This body joins a clamp cylinder's piston rod to two toggle links and slides on two guide rods. Datum: piston rod axis Z, with z = 0 at the nut face; millimetres.

- Piston rod: 45 diameter, shoulder at z = 68, M30 x 2 end, nut at z = 0 clamping with 83 kN. It pushes 70 kN towards the nut and pulls 48 kN back.
- Guide bushes: 63 t7, renewable, pressed in at x = ±250, y = 0, from z = 0 to 79; relative position zone 0.06.
- Link pins: 28 m6, along X at y = ±95, z = 37, held fast; 70 kN each, 60° from Z. A 10 mm spring pin along Z at x = 41 locks each.
- Link eyes: just under 40 wide, 70 across.
- Grease nipples: R1/8, 11 mm hexagon, at x = ±250, z = 39, on the +Y side.
- Brackets: M12 at x = ±111.
- 20 million cycles in oil mist; 30 kg at most; 150 a year.

The load runs from the shoulder to four ears and reverses every cycle, so I want one piece without welds. At 150 a year a sand casting in ductile iron GJS-600 pays for its pattern and avoids milling away most of a block.

The mould parts at pin height, with 1.5° of draft. Cored recesses 14 mm deep lighten the arms.

Thrust and nut load put 153,000 / 786 = 195 MPa on the shoulder, within 0.6 of the 340 MPa yield. Each ear is 37 mm thick at its bore, and the pin presses on it with a mean of 36 MPa. The clevis root clears the link eye by 4 mm.

Most of the milling is on raised faces: round pads on both sides, and 48 mm cheeks milled 40 mm apart. Both 63 H7 seats run right through, so worn bushes can be pressed out. Each pair of 28 H7 pin bores is cut in line from outside. A 20 mm spot face at each grease port gives a socket room.

The model, in CadQuery:

```python
"""Body."""

import math
import cadquery as cq

DEPTH = 78  # over the machined pads
PAD = 2  # the underside has the same three pads as the top
TOP = DEPTH - PAD
DRAFT = 1.5  # degrees, both ways from the parting at the height of the pins
EDGE_R = 2.5
GUIDE_X = 250
ARM_W = 91
BOSS_D = 96
BOSS_BLEND = 120
HUB_D = 99
EARS_W = 114  # over both ears of a clevis
EAR_BLEND = 12
TIP_Y = 125
TIP_R = 4
TIP_TOP = 49
TIP_BEVEL = 40  # degrees
BEVEL_BLEND = 45
HEEL = 5  # the bevel under a tip
HEEL_BLEND = 12
ROOT_Y = 54
ROOT_R = 6
CLEVIS_GAP = 43  # as cast
CHEEK_D = 48  # round faces that guide the link
RECESS_Z = 41  # the far side has the same recesses
RECESS_H = 21  # before the draft, which opens it to about 25 at its floor
RECESS_DEEP = 14
RECESS_DRAFT = 5
RECESS_FROM, RECESS_TO = 59, 212
RECESS_RUN_OUT = 35  # degrees, into the boss
RECESS_RUN_OUT_R = 40
RECESS_END_R = 14
RECESS_R = 7
SEAT_D = 63  # H7, takes a guide bush
ROD_SEAT_D = 45  # H7, takes the piston rod's shoulder
ROD_SEAT_DEEP = 10
ROD_END_D = 31  # clears the rod's M30 x 2 end, whose nut bears on the lower pad at 450 N m
MOUTH_CHAMFER = 1  # on the rod seat and both mouths of each ear
BORE_CHAMFER = 0.5  # on the other bores
PIN_Y, PIN_Z = 95, 37
PIN_D = 28  # H7, bored in line; the case-hardened link pin, m6, sits fast in both ears and the link's bush turns on it
LINK_GAP = 40  # between the cheeks
KEEPER_X = 41
KEEPER_D = 10  # takes a spring pin, ISO 8752, that locks the link pin
KEEPER_SPOT_D, KEEPER_SPOT_Z = 12, 67
SPOT_X, SPOT_D, SPOT_DEEP = 145, 18, 1.5  # shallow spot faces
FIXING_X, FIXING_D = 111, 12  # M12, ISO 261, for brackets
FIXING_CORE_D, FIXING_THREAD = 10.2, 24  # drilled through, so that they also hold the casting on its fixture
PORT_Y, PORT_Z = 45, DEPTH / 2  # grease ports Rp1/8, ISO 7-1
PORT_SPOT_D, PORT_CORE_D, PORT_THREAD = 20, 8.6, 9  # the spot face leaves room for an 11 mm socket
GREASE_NIPPLE_D = 9.728  # thread, major diameter
GUIDES = [(x, 0) for x in (-GUIDE_X, GUIDE_X)]
SPOTS = [(x, 0) for x in (-SPOT_X, SPOT_X)]
FIXINGS = [(x, 0) for x in (-FIXING_X, FIXING_X)]
KEEPERS = [(KEEPER_X, y) for y in (-PIN_Y, PIN_Y)]
PINS = [(y, PIN_Z) for y in (-PIN_Y, PIN_Y)]
PORTS = [(0, x) for x, _ in GUIDES]  # on a ZX plane


def tan(degrees):
    return math.tan(math.radians(degrees))


def rim(faces):
    """The edges around a group of faces, without those between them."""
    edges = [e for f in faces.vals() for e in f.Edges()]
    return faces.newObject([e for e in edges if sum(e.isSame(other) for other in edges) == 1])


def drafted(outline, low, high):
    """A sketch on the parting, drawn down to low and up to high."""
    parting = cq.Workplane("XY", origin=(0, 0, PIN_Z)).placeSketch(outline)
    lower = parting.extrude(PIN_Z - low, taper=DRAFT).mirror("XY", (0, 0, PIN_Z))
    return lower.union(parting.extrude(high - PIN_Z, taper=DRAFT))


def beam():
    """Arms and ears, with rounded edges."""
    plan = (
        cq.Sketch()
        .rect(2 * GUIDE_X, ARM_W)
        .rect(EARS_W, 2 * TIP_Y)
        .push([cq.Location((-GUIDE_X, 0, 0)), cq.Location((GUIDE_X, 0, 0), (0, 0, 1), 180)])
        .circle(BOSS_D / 2)
        .reset()
        .push([(0, -TIP_Y), (0, TIP_Y)])
        .rect(CLEVIS_GAP, 2 * (TIP_Y - ROOT_Y), mode="s")
        .reset()
        .clean()
        .vertices()
        .filter(lambda v: abs(v.X) < CLEVIS_GAP and abs(v.Y) < ROOT_Y + 1)
        .fillet(ROOT_R)
        .reset()
        .vertices()
        .filter(lambda v: EARS_W < abs(v.X) < GUIDE_X)
        .fillet(BOSS_BLEND)
        .reset()
        .vertices()
        .filter(lambda v: CLEVIS_GAP < abs(v.X) < EARS_W and abs(v.Y) < ARM_W / 2 + 1)
        .fillet(EAR_BLEND)
        .reset()
        .vertices()
        .filter(lambda v: abs(v.Y) > TIP_Y - 1)
        .fillet(TIP_R)
        .reset()
    )
    tip = [
        (TIP_Y - HEEL / tan(TIP_BEVEL), PAD),
        (TIP_Y, PAD + HEEL),
        (TIP_Y + 1, PIN_Z),
        (TIP_Y, TIP_TOP),
        (TIP_Y - (TOP - TIP_TOP) / tan(TIP_BEVEL), TOP),
    ]
    part = (
        cq.Workplane("YZ")
        .polyline(tip + [(-y, z) for y, z in reversed(tip)])
        .close()
        .extrude(GUIDE_X + BOSS_D, both=True)
        .edges("|X and <Z")
        .fillet(HEEL_BLEND)
        .edges("|X and >Z")
        .fillet(BEVEL_BLEND)
        .intersect(drafted(plan, 0, DEPTH))
    )
    broad = part.faces().filter(lambda f: abs(f.normalAt().z) > 0.1)
    return rim(broad).fillet(EDGE_R)


def boss(diameter, stock):
    """A round boss through the whole depth; its ends are the pads, with rims at 45 degrees."""
    r, low, high = diameter / 2, PAD + 0.5, TOP - 0.5
    foot, head = r - (PIN_Z - low) * tan(DRAFT), r - (high - PIN_Z) * tan(DRAFT)
    inset = low + stock
    return (
        cq.Workplane("XZ")
        .polyline([(0, -stock), (foot - inset, -stock), (foot, low), (r, PIN_Z), (head, high), (head - inset, DEPTH + stock), (0, DEPTH + stock)])
        .close()
        .revolve(360, (0, 0), (0, 1))
    )


def recesses():
    """The hollows in the arms' sides, which run out into ear and boss."""
    floor, out = ARM_W / 2 - RECESS_DEEP, 3 * RECESS_DEEP
    near, far = floor - out / 2, floor + 3 * out / 2
    narrow = RECESS_H / 2
    wide = narrow + 2 * out * tan(RECESS_DRAFT)
    section = (
        cq.Workplane("YZ")
        .polyline([(near, RECESS_Z - narrow), (far, RECESS_Z - wide), (far, RECESS_Z + wide), (near, RECESS_Z + narrow)])
        .close()
        .extrude(GUIDE_X + BOSS_D)
    )
    return (
        cq.Workplane("XY")
        .polyline([(RECESS_FROM, floor), (RECESS_TO, floor), (RECESS_TO + out / tan(RECESS_RUN_OUT), floor + out), (RECESS_FROM, floor + out)])
        .close()
        .extrude(DEPTH)
        .edges(cq.selectors.NearestToPointSelector((RECESS_FROM, floor, DEPTH / 2)))
        .fillet(RECESS_END_R)
        .edges(cq.selectors.NearestToPointSelector((RECESS_TO, floor, DEPTH / 2)))
        .fillet(RECESS_RUN_OUT_R)
        .intersect(section)
        .faces()
        .filter(lambda f: abs(f.normalAt().z) > 0.9)
        .edges()
        .filter(lambda e: e.Center().y < floor + out - 1)
        .fillet(RECESS_R)
        .mirror("YZ", union=True)
        .mirror("XZ", union=True)
    )


def hollowed(solid, hollows):
    """The solid without the hollows, whose mouths are rounded."""
    skins = [cq.Compound.makeCompound(part.faces().vals()) for part in (solid, hollows)]

    def at_mouth(edge):
        middle = cq.Vertex.makeVertex(*edge.positionAt(0.5).toTuple())
        return all(middle.distance(skin) < 0.001 for skin in skins)

    return solid.cut(hollows).edges().filter(at_mouth).fillet(EDGE_R)


def make_casting(stock=0):
    """The body without its bores; stock stands on the pads and cheeks."""
    end = boss(BOSS_D, stock).translate((-GUIDE_X, 0, 0))
    ends = end.union(end.rotate((0, 0, 0), (0, 0, 1), 180))
    casting = hollowed(beam().union(boss(HUB_D, stock)).union(ends), recesses())
    rise = CLEVIS_GAP - LINK_GAP
    for side in (-1, 1):
        for y, z in PINS:
            cheek = cq.Solid.makeCone(
                CHEEK_D / 2 + rise,
                CHEEK_D / 2 - stock,
                rise + stock,
                cq.Vector(side * (LINK_GAP / 2 + rise), y, z),
                cq.Vector(-side, 0, 0),
            )
            casting = casting.union(cq.Workplane(obj=cheek))
    return casting


def bore(diameter, low, high, under, over):
    """The room of a bore along Z, with a chamfer under and over it."""
    r = diameter / 2
    outline = [(0, low), (r + under, low), (r, low + under), (r, high - over), (r + over, high), (0, high)]
    return cq.Workplane("XZ").polyline(list(dict.fromkeys(outline))).close().revolve(360, (0, 0), (0, 1))


casting, shoulder = make_casting(), DEPTH - ROD_SEAT_DEEP
seat = bore(SEAT_D, 0, DEPTH, BORE_CHAMFER, BORE_CHAMFER)
rod = bore(ROD_END_D, 0, shoulder, BORE_CHAMFER, BORE_CHAMFER).union(bore(ROD_SEAT_D, shoulder, DEPTH, 0, MOUTH_CHAMFER))
pin = bore(PIN_D, LINK_GAP / 2, EARS_W / 2, MOUTH_CHAMFER, MOUTH_CHAMFER)

body = casting.cut(rod)
for x, y in GUIDES:
    body = body.cut(seat.translate((x, y, 0)))
for side in (-1, 1):
    for y, z in PINS:
        body = body.cut(pin.rotate((0, 0, 0), (0, 1, 0), side * 90).translate((0, y, z)))

top = cq.Workplane("XY", origin=(0, 0, TOP))
body = (
    body.copyWorkplane(top)
    .pushPoints(KEEPERS)
    .cboreHole(KEEPER_D, KEEPER_SPOT_D, TOP - KEEPER_SPOT_Z, TOP)
    .copyWorkplane(top)
    .pushPoints(SPOTS)
    .hole(SPOT_D, SPOT_DEEP)
    .copyWorkplane(top)
    .pushPoints(FIXINGS)
    .cboreHole(FIXING_CORE_D, FIXING_D, FIXING_THREAD, TOP)
)

port_plane = cq.Workplane("ZX", origin=(0, PORT_Y, PORT_Z))
port_spots = port_plane.pushPoints(PORTS).circle(PORT_SPOT_D / 2).extrude(BOSS_D / 2)
body = (
    body.copyWorkplane(port_plane)
    .pushPoints(PORTS)
    .cboreHole(PORT_CORE_D, GREASE_NIPPLE_D, PORT_THREAD, PORT_Y)
    .cut(port_spots)
)

result = body
```
